This housing stands on a camera's mirror box. It holds a prism that turns the finder's light from upward to rearward, the focusing screen, and the eyepiece.

Datum: the foot's plane (z = 0), on the rising light's axis; y runs to the rear, x sideways.
- Foot: at most 33.4 mm wide, y from -16.2 to 16.7; four M2 screws from below at x ±13.5, y -13 and 13.5.
- Prism: 20 mm square, its upright edges chamfered 2 mm, its rear face at y = 10. It enters from above.
- Rear axis: z = 29.
- Screen: 22 x 1.5 mm, front face at y = 13.1, with a 0.3 mm shim in front; 18 mm clear view.
- Eyepiece: M24 x 0.75, seating at y = 21; up to 0.15 kg.
- Sloping cover: 45° plane through y = -16, z = 12.7.
- Side plates: 3.3 mm thick, inner faces at x ±13.2; M2 screws at (y, z) 14.9, 38; 10.5, 12.3; -12.9, 12.3.
- Light-tight; 150 a year.

Prism, screen and eyepiece must stay in line, so one block carries all three seats. It is milled from aluminium 6061-T6 on five sides and painted black.

A shaft 20.4 mm square runs right through, open at the slope, so the prism drops in from above. The shaft is set 0.2 mm forward, and its rear wall then lies exactly at the prism's rear face. The prism's 2 mm chamfers would leave that face only 16 mm wide, 2 mm short of the clear view, so the prism's designer is asked for chamfers of 0.5 mm. The face is then 19 mm wide, and covers the 18 mm even when the prism lies 0.2 mm to one side. A milling cutter's corners of 2.5 mm radius would hold this prism off the rear wall; even 2 mm chamfers touch them 0.02 mm before it. The shaft is therefore wire-cut, with corners of 0.5 mm radius. Beside them the side plates' screw holes at y = 10.5 are only 2.6 mm deep, as 3.6 mm would break into the shaft. This leaves 0.4 mm of metal, and a bottoming tap still cuts 2 mm of thread.

The rear bore steps down in one line: the M24 thread, a 22.4 mm seat for screen and shims, and an 18 mm opening that frames the view. The block overhangs its foot to the rear by 4.5 mm to reach the eyepiece's seat.

Each flank is cut back to 13.2 mm from the middle for the side plates, which leaves 3 mm of wall beside the prism. The top edges are bevelled at 45°.

CAD program (FreeCAD, mm):

```python
"""Prism housing, drawn in the camera's coordinates: the brief's datum lies at y = -31.5, z = 64."""

import FreeCAD as App
import Part
from FreeCAD import Vector

AXIS_Z, FILM_Y = 32.5, 28.8
MIRROR_Y = -31.5
FINDER_Z, TOWER_X, TOWER_Y, TOWER_Z, BROW_Y, CHEEK_T, CHEEK_Z = 93, 16.5, (-47.5, -15), (64, 108.5), -10.5, 3.3, 73
SLOPE_Z = 76.7
EAVE = 4
CHEEK_SCREWS = [(-16.6, 102), (-21, 76.3), (-44.4, 76.3)]
CHEEK_DEPTHS = (3.6, 2.6, 3.6)  # the second hole lies beside the shaft's corner
TOWER_SCREWS = [(x, y) for x in (-13.5, 13.5) for y in (-44.5, -18)]
PRISM = 20
GLASS_INDEX = 1.517
SHAFT_Y = MIRROR_Y - 0.2  # a foam pad under the sloping cover presses the prism against the rear wall of its shaft
SCREEN_Y = FILM_Y - (FINDER_Z - AXIS_Z) + (FINDER_Z - TOWER_Z[0] + PRISM / 2) * (1 - 1 / GLASS_INDEX)

RIDGE_Y, CORE_X = TOWER_Y[0] + TOWER_Z[1] - SLOPE_Z, TOWER_X - CHEEK_T
SCREEN_SHIM = (18.4, 22, 0.3)  # one lies on each side of the screen; they are moved or changed until screen and film are sharp together
SCREEN_SEAT = [(0, BROW_Y), (24, BROW_Y), (24, -16.3), (23.25, -16.3), (23.25, -17.5), (22.4, -17.5), (22.4, SCREEN_Y - SCREEN_SHIM[2]), (18, SCREEN_Y - SCREEN_SHIM[2]),
               (18, -25), (0, -25)]

ORIGIN, X_DIR = Vector(0, 0, 0), Vector(1, 0, 0)


def polygon_face(points):
    return Part.Face(Part.makePolygon(points + points[:1]))


def eaves():
    """The two bevels along the tower's top, seen from the front."""
    bevel = [(TOWER_X - EAVE - 1, TOWER_Z[1] + 1), (TOWER_X + 1, TOWER_Z[1] - EAVE - 1), (TOWER_X + 1, TOWER_Z[1] + 1)]
    eave = polygon_face([Vector(x, 0, z) for x, z in bevel]).extrude(Vector(0, -50, 0))
    return eave.fuse(eave.mirror(ORIGIN, X_DIR))


def cheek_seat(play):
    y, z = BROW_Y - 3 - play, CHEEK_Z + play
    outline = [(y, 120), (y, z + 4), (y - 5.5, z), (-60, z), (-60, 120)]
    seat = polygon_face([Vector(CORE_X, py, pz) for py, pz in outline]).extrude(Vector(CHEEK_T, 0, 0))
    corners = [e for e in seat.Edges if e.BoundBox.XLength > 1 and e.CenterOfMass.y > -30 and e.CenterOfMass.z < 100]
    return seat.makeFillet(2.5, corners)


def tower_side():
    return [(TOWER_Y[0], TOWER_Z[0]), (TOWER_Y[1], TOWER_Z[0]), (TOWER_Y[1], CHEEK_Z - 0.5), (BROW_Y, CHEEK_Z + 3.5), (BROW_Y, TOWER_Z[1]), (RIDGE_Y, TOWER_Z[1]), (TOWER_Y[0], SLOPE_Z)]


housing = polygon_face([Vector(-TOWER_X, y, z) for y, z in tower_side()]).extrude(Vector(2 * TOWER_X, 0, 0))
brow_foot = Vector(0, TOWER_Y[1], CHEEK_Z - 0.5)
housing = housing.makeFillet(2.5, [e for e in housing.Edges if (e.CenterOfMass - brow_foot).Length < 0.01])

seat = cheek_seat(0)
housing = housing.cut(seat).cut(seat.mirror(ORIGIN, X_DIR)).cut(eaves())

shaft_side = PRISM + 0.4
shaft = Part.makeBox(shaft_side, shaft_side, 50, Vector(-shaft_side / 2, SHAFT_Y - shaft_side / 2, TOWER_Z[0]))
shaft = shaft.makeFillet(0.5, [e for e in shaft.Edges if e.BoundBox.ZLength > 1])  # wire-cut, to suit chamfers of 0.5 on the prism
screen_seat = polygon_face([Vector(0, y, FINDER_Z + diameter / 2) for diameter, y in SCREEN_SEAT])
screen_seat = screen_seat.revolve(Vector(0, 0, FINDER_Z), Vector(0, 1, 0), 360)
housing = housing.cut(shaft).cut(screen_seat)

for x, y in TOWER_SCREWS:
    housing = housing.cut(Part.makeCylinder(1, 5.5, Vector(x, y, TOWER_Z[0])))
for (y, z), depth in zip(CHEEK_SCREWS, CHEEK_DEPTHS):
    cheek_hole = Part.makeCylinder(1, depth, Vector(CORE_X, y, z), Vector(-1, 0, 0))
    housing = housing.cut(cheek_hole).cut(cheek_hole.mirror(ORIGIN, X_DIR))

result = housing.removeSplitter()
Part.show(result)
```
